- Keeps the soldered underside of a power circuit board, with 220 V mains and -48 V on it, from the earthed steel floor below.
- Datum: x forward from the case's rear face, y from the centre line, heights from the floor's upper face.
- Board: x 10 to 66, y -205.5 to 201.5, underside at 6.8 mm.
- Ten round metal pillars, 4.2 mm in diameter, stand on the floor at x 15 and 54, y -200, -101, 5, 111 and 196.
- An earth lug on the floor reaches to y -207.2; bay walls start at x 72.
- Warm air, up to about 60 °C; must not feed a flame.
- 2,000 needed a year.

The board already stands 6.8 mm off the floor. What remains is the risk of a loose strand or screw bridging that gap, so a thin barrier on the floor is enough.

- Polycarbonate film of V0 grade, 0.5 mm thick, stands the warm air and doesn't feed a flame. It leaves 6.3 mm free under the board.
- It measures 60 x 407 mm and reaches 2 mm past both long edges of the board. At the ends it stops level with the board, which keeps it 1.7 mm from the earth lug.
- Ten 4.6 mm holes clear the pillars by 0.2 mm all round, so the film drops over them and is located by them.
- A plain rectangle with round holes can be cut in one stroke of a cheap steel-rule die. Adhesive holds it to the floor.

The model, in OpenSCAD:

```openscad
// Insulator.

$fn = 96;

PLANE_Y = [-205.5, 201.5];
PLANE_HOLES = [for (x = [15, 54], y = [-200, -101, 5, 111, 196]) [x, y]];
INSULATOR_X = [8, 68];
INSULATOR_T = 0.5;
INSULATOR_HOLE = 4.6;

linear_extrude(INSULATOR_T)
    difference() {
        translate([INSULATOR_X[0], PLANE_Y[0]])
            square([INSULATOR_X[1] - INSULATOR_X[0], PLANE_Y[1] - PLANE_Y[0]]);
        for (p = PLANE_HOLES)
            translate(p) circle(d = INSULATOR_HOLE);
    }
```
